The knee's stance lock needs its pawl. Datum is your pivot axis, across the leg: x forward, z up, depths inward from the housing cheek's outer face.

The ratchet turns about x -17, z +20.5. Its teeth run from radius 16.5 to 19 at 15° pitch, with radial flanks, 7.4 to 12.0 mm deep. Flexion pushes a flank towards +x with 4.9 kN, and that load must pull you in. You pivot in an 8 mm round socket in 7075, 12.15 mm deep, and swing 10° clear. A 3.04 mm keeper plate on the cheek's outer face shuts you in; your heel passes it through an 8.6 mm slot, round about the pivot and open downwards. The window allows z -3.8 to +2.4 back to x -5.5, then z -5 to +5 back to x -19.

A solenoid plunger stands 9.3 mm outside the cheek. Its eye, at x 6.7, z 1.9 when you are engaged, lifts 1.13 mm and takes a 1 mm pin from you. Two a year, indoors.

The 4.9 kN lands on a strip of tooth flank 4.6 mm wide and, between the tooth's tip and the nose's rounded corner, as little as 1.6 mm high. That is up to 670 MPa, so the pawl is hardened 42CrMo4. Its nose face stands 17 mm behind the pivot, right under the ratchet's centre, where a radial flank meets it flat. The contact lies above the pivot, so the load turns the pawl into the teeth.

The heel is a 7.92 mm round. Over the tooth's width it presses on the aluminium with 4900 / (4.6 x 7.9) = 135 MPa. The body is 11.85 mm deep, which leaves 0.15 mm at each face.

The heel runs on 11.5 mm outwards and carries a 1.05 mm cross hole for the pin. The hole is tilted 5°, half the swing, so the pin lies level at mid-stroke. Faces, step and hole are cut soft. Nose, back and heel are wire-cut in one pass after hardening, so hardening cannot shift one against another.

The part in CadQuery (millimetres):

```python
"""Stance pawl. From the heel's axis, x points forward and y up; z = 0 is the body's outer face, 0.15 mm inside the cheek's, and z runs inward. The heel runs on out of the cheek and carries the lever pin."""

import math
import cadquery as cq

MILLED_PLAY = 0.08  # off the heel's diameter, so that it turns in its socket
SIDE_T = 3.04
CHEEK_OUT = 31
POST_X = (17, 27.5)
EDGE_R = 1
BLOCK_W = 40
END_PLAY = 0.05
LOCK_PITCH = 15
LOCK_FIRST = 2
LOCK_OPEN = 10
RATCHET_R = 19
RATCHET_ROOT = 16.5
TOOTH_LAND = 1.5
RATCHET_STEP = 1
PAWL_AT, HEEL_D, HEEL_BLEND, PAWL_BACK, PAWL_TIP_R, PAWL_PLAY = (POST_X[0], -20.5), 8, 0.6, 2.5, 0.4, 0.15  # PAWL_AT is the pivot's place from the ratchet's centre; the round heel bears in the housing's socket
LEVER_PIN, LEVER_ARM, LEVER_RISE = (1, 12), 6.5, 2.5  # from the heel through the plunger's eye
KEEPER_T = SIDE_T
PULL_SOLENOID_AXIS = 6.3  # plunger axis above the base
PULL_SOLENOID_PLUNGER = 4  # plunger diameter


def sin(angle):
    return math.sin(math.radians(angle))


def cos(angle):
    return math.cos(math.radians(angle))


def polar(radius, angle, centre=(0, 0)):
    return centre[0] + radius * cos(angle), centre[1] + radius * sin(angle)


def way(a, b):
    return math.degrees(math.atan2(b[1] - a[1], b[0] - a[0]))


RATCHET_IN = BLOCK_W / 2 - RATCHET_STEP
PAWL_OUT = CHEEK_OUT - PAWL_PLAY
PLUNGER_Y = CHEEK_OUT + KEEPER_T + PULL_SOLENOID_AXIS


def ratchet_tooth(k):
    """Foot of the ramp, then both ends of the tip's land; tooth 0 is the one that the pawl lies on when the leg is straight."""
    foot = 270 - LOCK_FIRST - k * LOCK_PITCH
    return [polar(RATCHET_ROOT, foot), polar(RATCHET_R, foot + LOCK_PITCH - TOOTH_LAND), polar(RATCHET_R, foot + LOCK_PITCH)]


def pawl_body(thickness):
    """About the heel's axis. The tip lies on a tooth's ramp; the heel stands outside the tooth's path, so that the load draws the pawl in."""
    foot, crest = [(x - PAWL_AT[0], z - PAWL_AT[1]) for x, z in ratchet_tooth(0)[:2]]
    ramp = way(foot, crest)
    tip = polar((-PAWL_AT[0] - foot[0]) / cos(ramp), ramp, foot)
    heel_r = (HEEL_D - MILLED_PLAY) / 2

    def at_heel(edge):
        centre = edge.Center()
        return abs(math.hypot(centre.x, centre.y) - heel_r) < 1e-4 and centre.x < 0

    return (
        cq.Workplane("XY")
        .polyline([tip, (tip[0], 0), (crest[0], -PAWL_BACK), (0, -PAWL_BACK), (0, crest[1]), crest])
        .close()
        .extrude(thickness)
        .edges("|Z")
        .edges(cq.selectors.NearestToPointSelector((*tip, thickness / 2)))
        .fillet(PAWL_TIP_R)
        .edges("|Z")
        .edges(cq.selectors.NearestToPointSelector((*crest, thickness / 2)))
        .fillet(EDGE_R)
        .union(cq.Workplane("XY").circle(heel_r).extrude(thickness))
        .edges("|Z")
        .filter(at_heel)
        .fillet(HEEL_BLEND)
    )


heel = (
    cq.Workplane("XY")
    .circle((HEEL_D - MILLED_PLAY) / 2)
    .extrude(-(PLUNGER_Y + PULL_SOLENOID_PLUNGER / 2 - PAWL_OUT))
    .cut(
        cq.Workplane("XY")
        .box(HEEL_D, HEEL_D, 2 * HEEL_D)
        .translate((-PAWL_BACK - HEEL_D / 2, 0, -HEEL_D))
    )
)

# the eye, from the pawl's origin; the pin lies level at half its swing
lever_hole = (
    cq.Workplane("YZ", origin=(LEVER_ARM, LEVER_RISE, PAWL_OUT - PLUNGER_Y))
    .circle((LEVER_PIN[0] + END_PLAY) / 2)
    .extrude(LEVER_PIN[1], both=True)
    .rotate((0, 0, 0), (0, 0, 1), -LOCK_OPEN / 2)
)

result = pawl_body(PAWL_OUT - RATCHET_IN).union(heel).cut(lever_hole)
```
